A cable harness, 32 mm thick, crosses behind the first motor of a robot's turret, where forklifts and people pass. It needs a guard from below and behind, with places to tie the branches that leave for the motor.

Use the turret's axis as datum, y to the left, z above the base's foot. The motor's pedestal has a back 252 mm behind the axis, flat from y −109 to 27. Two M6 threads in it lie at y 12 and −94, z 368. The deck below is at z 350, ends 3 mm behind the pedestal's back and runs into it with a rounding 10 mm high and 2 mm deep. Two clips hold the harness above these threads; it spans z 408 to 444 and reaches 36 mm back from the pedestal, the clips' loops included. The clips' feet reach down to z 390, each with an M6 socket screw at z 398.

Somebody will lean on the guard: allow 200 N down on its rear edge. The air is damp and dusty. One for each robot, 1,500 a year.

One strip of sheet, folded twice, does both jobs. A leg goes down the pedestal to the two screws, a shelf runs back under the harness, and the rear edge turns up.

The leg ends at z 360, just above the deck's radius, so it lies flat. Its left 43 mm stand free, past the end of the pedestal's flat. The shelf stands at z 384, is 176 mm wide and leaves 56 mm between pedestal and upstand. The harness needs 36, and the other 20 let a fingertip in to guide a cable tie. The shelf's top clears the clips' feet by 3 mm.

The upstand is a 14 mm lip along the whole shelf, which stiffens it. Its edge is 3 mm higher than the clips' screws, so these take a ball-ended key, tilted by 7 degrees. Two tabs, 44 mm wide, rise from it to z 446 and cover the harness's height. Each has four 4 mm holes for ties.

With 200 N at the rear edge, the bend at the leg carries about 11,800 N mm. Across the 133 mm of 3.04 mm sheet that the pedestal backs, that is 58 N/mm², easy for S235. Laser-cut, tumbled, folded and painted.

A laser leaves sharp edges, and people lean and reach in here. So the blank is tumbled before it is folded, which breaks them by about 0.3 mm.

The part in build123d (millimetres):

```python
"""Harness rail.

x is the turret's y, y runs backward from the pedestal's back, and z runs up from the shelf's underside, which is the turret's z 384.
"""

import math
from collections import namedtuple
from build123d import *

Y = Vector(0, 1, 0)
Z = Vector(0, 0, 1)


def grid(across, along):
    return [(a, b) for a in across for b in along]


def about(spots, centre):
    return [(centre[0] + a, centre[1] + b, *rest) for a, b, *rest in spots]


EDGE_BREAK = 0.3
CLEARANCE = {3: 3.4, 4: 4.5, 5: 5.5, 6: 6.6, 8: 9, 10: 11, 12: 13.5, 16: 17.5, 20: 22}
CLINCH_NUTS = {4: (5.4, 7.9, 2), 6: (8.7, 11, 4)}  # shank, which is the sheet's hole too; body and its height
SHEET, BEND_RADIUS, K_FACTOR = 3.04, 3.5, 0.43
RAIL_SPOTS, RAIL_SHELF, RAIL_BACK, RAIL_TOP, RAIL_TABS, RAIL_TAB = grid((12, -94), [368]), 384, 56, 446, (48, -62), 44  # behind the J1 motor, in y and z of the turret


def outline(corners, plane=Plane.XY):
    """A face through corners (a, b) or (a, b, radius)."""
    turning = sum(p[0] * q[1] - p[1] * q[0] for p, q in zip(corners, [*corners[1:], corners[0]]))
    with BuildSketch(plane) as sketch:
        Polygon(*[c[:2] for c in (corners if turning > 0 else corners[::-1])], align=None)
        for a, b, radius in (c for c in corners if len(c) == 3):
            fillet(sketch.vertices().sort_by_distance((a, b, 0))[0], radius)
    return sketch.sketch


def pierce(holes, mode=Mode.SUBTRACT):
    """Round holes [(diameter, spots)] in the sketch that is being drawn."""
    for d, spots in holes:
        with Locations(*spots):
            Circle(d / 2, mode=mode)


Blank = namedtuple("Blank", "corners holes bends nuts windows", defaults=((), ()))


def bend_allowance(angle=90):
    return math.radians(abs(angle)) * (BEND_RADIUS + K_FACTOR * SHEET)


SETBACK = bend_allowance() / 2 - BEND_RADIUS  # from a flange's inner face to its bend line


def harness_rail_blank():
    """A shelf under the harness, in y of the turret and backward from the pedestal; one leg goes down the pedestal, two tabs stand up behind."""
    leg, back = SETBACK - SHEET, RAIL_BACK + SETBACK
    down, up = -leg - SETBACK - RAIL_SHELF, back + SETBACK - RAIL_SHELF - SHEET
    right, left, foot = RAIL_SPOTS[1][0] - 12, RAIL_TABS[0] + RAIL_TAB / 2, down + RAIL_SPOTS[0][1] - 8
    tabs = [(y + side * RAIL_TAB / 2, height, 3) for y in RAIL_TABS for side, height in ((1, back + 14), (1, up + RAIL_TOP), (-1, up + RAIL_TOP), (-1, back + 14))]
    ties = [spot for y in RAIL_TABS for spot in about(grid((-12, 12), (-10, -32)), (y, up + RAIL_TOP))]
    return Blank([(right, back + 14, 4), (right, foot, 4), (left, foot, 4), *tabs[1:]], [(CLEARANCE[6], about(RAIL_SPOTS, (0, down))), (4, ties)], [(Y, back, 90), (-Y, leg, -90)])


blank = harness_rail_blank()
tumbled = True  # while it is flat, as people lean on its edges and reach past them

with BuildPart() as sheet:
    with BuildSketch():
        add(outline(blank.corners))
        for window in blank.windows:
            add(outline(window), mode=Mode.SUBTRACT)
        pierce([*blank.holes, *[(CLINCH_NUTS[m][0], spots) for m, spots in blank.nuts]])
    extrude(amount=SHEET)
    if tumbled:
        chamfer([edge for face in sheet.faces().filter_by(Plane.XY) for edge in face.outer_wire().edges()], EDGE_BREAK)
    for way, line, angle in blank.bends:
        start = Plane(way * (line - bend_allowance(angle) / 2), z_dir=way)
        axis = Axis(start.origin + Z * (SHEET + BEND_RADIUS if angle > 0 else -BEND_RADIUS), way.cross(Z) * angle)
        leg = split(sheet.part, start, Keep.TOP, Mode.PRIVATE).solids().sort_by(SortBy.VOLUME)[-1]
        flange = leg.split(start.offset(bend_allowance(angle)), Keep.TOP)
        add(leg, mode=Mode.SUBTRACT)
        revolve(leg.faces().sort_by(Axis((0, 0, 0), way))[0], axis, abs(angle))
        add(flange.translate(way * -bend_allowance(angle)).rotate(axis, abs(angle)))

result = sheet.part
```
